- Middle reduction in a steering servo's train; turns freely on a fixed steel pin of Ø0.8 mm.
- Heights (mm) from the gear deck. A Ø3.2 boss round the pin ends at 2.85 and carries the gear; the cover's socket starts at 6.6.
- Driven 3.6 : 1 by an acetal pinion: 10 teeth, module 0.3, 28°, Ø3.77 tips, at 1.95 to 3.8. A hub below it ends at 1.95.
- Drives, 4 : 1, a wheel of glass-filled PBT: 36 teeth, module 0.3, 28°, Ø11.2 tips, at 3.85 to 6.25.
- Both lie on one axis, 6.75 from the pin.
- At the 6 V stall: 8 N on the driven teeth, 28 N on the driving ones.
- Greased; damp air, -10 to 40 °C.
- Quantity: 200,000 a year.

The driving teeth decide this one. At 4 : 1 to a 36-tooth wheel they number 9, at module 0.3, and carry 28 N. Acetal would be near its limit at the estimated 63 MPa. Glass-filled nylon bears 110 MPa when moist, and it differs from both neighbours, which helps against wear.

The pinion is 3.46 mm over its tips and 3 mm long, so it covers the 2.4 mm wheel. With 0.85 mm of bore, 0.63 mm of material stays under the roots.

The 36-tooth wheel is 1.3 mm wide and has to pass between the hub below and the PBT wheel above, with 0.3 mm to each. A recess 0.65 mm deep lets it sit down over the pin's boss.

Nylon swells, so this wheel gives up more backlash than the pinion that drives it. Three gates underneath put the weld lines through the middle of teeth, not their roots.

CAD program (CadQuery, mm):

```python
"""Second gear. Its underside is at z = 0, 2.25 mm above the gear deck.

FIRST_Z, SECOND_Z and THIRD_Z count from the case's bottom, 18.1 mm below the deck.
"""

import math
import cadquery as cq

DRAFT = 0.6


class Stage:
    def __init__(self, module, pressure, pinion, wheel, centres, shift, pinion_tip, wheel_tip, backlash):
        self.module, self.pressure = module, pressure
        self.pinion, self.wheel = pinion, wheel
        self.centres, self.shift = centres, shift
        self.pinion_tip, self.wheel_tip = pinion_tip, wheel_tip
        self.backlash = backlash


# Beside each stage: its tooth force at the 6 V stall, then the root stress of its pinion and of its wheel.
STAGES = [
    Stage(0.3, 25, 7, 35, 6.3, 0.4, 2.85, 10.9, 0.03),  # 2.7 N, 23 and 24 MPa; module 0.3 is the finest hob
    Stage(0.3, 28, 10, 36, 6.75, 0.45, 3.77, 10.85, 0.045),  # 8 N, 28 and 56 MPa
    Stage(0.3, 28, 9, 36, 6.75, 0.45, 3.46, 11.2, 0.035),  # 28 N, 63 and 81 MPa
    Stage(0.5, 27, 9, 21, 7.6, 0.35, 5.74, 11.3, 0.05),  # 58 N, 63 and 69 MPa
]
BACKLASH = 0.015  # off the teeth of each pinion; its wheel gives the rest of the stage's backlash, most where it is of nylon and swells
PIN_PLAY = 0.05
WHEEL_GAP = 0.3
FAR_PIN_D = 0.8
FIRST_Z = 18.3
FIRST_HUB_H = 1.75
SECOND_Z, SECOND_FACE = FIRST_Z + FIRST_HUB_H + WHEEL_GAP, 1.3
THIRD_Z, THIRD_FACE = SECOND_Z + SECOND_FACE + WHEEL_GAP, 2.4
SECOND_H = THIRD_Z + THIRD_FACE + WHEEL_GAP - SECOND_Z
HUB_RECESS_D = 3.6
SECOND_RECESS_H = 0.65
GATE_R = 2.7
GATE_POCKET_D = 1.3
GATE_POCKET_H = 0.12
LEAD_IN = 0.3
SOCKET_BOSS_D = 3.2


def lean(height, angle=DRAFT):
    """How far a drafted wall leans over that height."""
    return height * math.tan(math.radians(angle))


def drafted(diameter, height, angle=DRAFT):
    """A round boss or core pin that rises from z = 0 and has that diameter at its tip."""
    return cq.Workplane(obj=cq.Solid.makeCone(diameter / 2 + lean(height, angle), diameter / 2, height))


def socket(diameter, depth, lead_in=LEAD_IN, angle=30):
    """A hole that goes up from z = 0, with a lead-in at its mouth."""
    mouth = cq.Solid.makeCone(diameter / 2 + lean(lead_in, angle), diameter / 2, lead_in)
    return cq.Workplane("XY").circle(diameter / 2).extrude(depth).union(cq.Workplane(obj=mouth))


def polar(radius, angle):
    return radius * math.cos(angle), radius * math.sin(angle)


def involute(angle):
    return math.tan(angle) - angle


def involute_gear(stage, teeth, shift, thinning, tip, mating_tip, turn):
    """A spur gear's section with fully round roots below the mating tips' reach; one tooth points at the angle turn."""
    pressure, pitch = math.radians(stage.pressure), 2 * math.pi / teeth
    base = stage.module * teeth / 2 * math.cos(pressure)
    foot = stage.centres - mating_tip / 2
    start = max(base, foot)

    def half_tooth(r):
        thickness = math.pi / 2 + 2 * shift * math.tan(pressure) - thinning / stage.module
        return thickness / teeth + involute(pressure) - involute(math.acos(min(base / r, 1)))

    flank = [start + (tip / 2 - start) * (k / 4) ** 1.5 for k in range(5)]
    # The root arc runs on from the flanks' direction at both of its ends.
    half_gap = pitch / 2 - half_tooth(start)
    root_angle = math.pi / 2 - half_gap - math.acos(base / start)
    root = foot * math.cos(half_gap) - foot * math.sin(half_gap) * math.tan(root_angle / 2)

    section = cq.Workplane("XY").moveTo(*polar(foot, math.radians(turn) - half_tooth(start)))
    for middle in (math.radians(turn) + k * pitch for k in range(teeth)):
        rising = [polar(r, middle - half_tooth(r)) for r in flank]
        falling = [polar(r, middle + half_tooth(r)) for r in reversed(flank)]
        if foot < base:
            section = section.lineTo(*rising[0])
        section = (
            section.spline(rising[1:], includeCurrent=True)
            .threePointArc(polar(tip / 2, middle), falling[0])
            .spline(falling[1:], includeCurrent=True)
        )
        if foot < base:
            section = section.lineTo(*polar(foot, middle + half_tooth(start)))
        section = section.threePointArc(
            polar(root, middle + pitch / 2), polar(foot, middle + pitch - half_tooth(start))
        )
    return section.close()


def pinion(stage, toward):
    """A stage's pinion, with a gap facing its wheel."""
    return involute_gear(stage, stage.pinion, stage.shift, BACKLASH, stage.pinion_tip, stage.wheel_tip, toward + 180 / stage.pinion)


def wheel(stage, toward):
    """A stage's wheel, with a tooth pointing at its pinion; its shift takes up what the centres leave."""
    pressure, teeth = math.radians(stage.pressure), stage.pinion + stage.wheel
    working = math.acos(stage.module * teeth / 2 * math.cos(pressure) / stage.centres)
    shift = (involute(working) - involute(pressure)) * teeth / 2 / math.tan(pressure) - stage.shift
    return involute_gear(stage, stage.wheel, shift, stage.backlash - BACKLASH, stage.wheel_tip, stage.pinion_tip, toward)


def gate_ring(radius, first, apart):
    """Three gates under a gear; their flows meet halfway between them."""
    return [polar(radius, math.radians(first + k * apart)) for k in (-1, 0, 1)]


GEAR_GATES = gate_ring(GATE_R, 0, 120)


def gate_pockets(gates):
    pocket = cq.Solid.makeCone(GATE_POCKET_D / 2, GATE_POCKET_D / 2 - GATE_POCKET_H, GATE_POCKET_H)
    return cq.Workplane("XY").pushPoints(gates).eachpoint(lambda place: pocket.moved(place))


recess = (
    drafted(HUB_RECESS_D, SECOND_RECESS_H)
    .faces(">Z")
    .edges()
    .fillet((HUB_RECESS_D - SOCKET_BOSS_D) / 2)
)

result = (
    wheel(STAGES[1], 0)
    .extrude(SECOND_FACE)
    .union(pinion(STAGES[2], 0).extrude(SECOND_H - SECOND_FACE).translate((0, 0, SECOND_FACE)))
    .cut(recess)
    .cut(socket(FAR_PIN_D + PIN_PLAY, SECOND_H).translate((0, 0, SECOND_RECESS_H)))
    .cut(gate_pockets(GEAR_GATES))
)
```
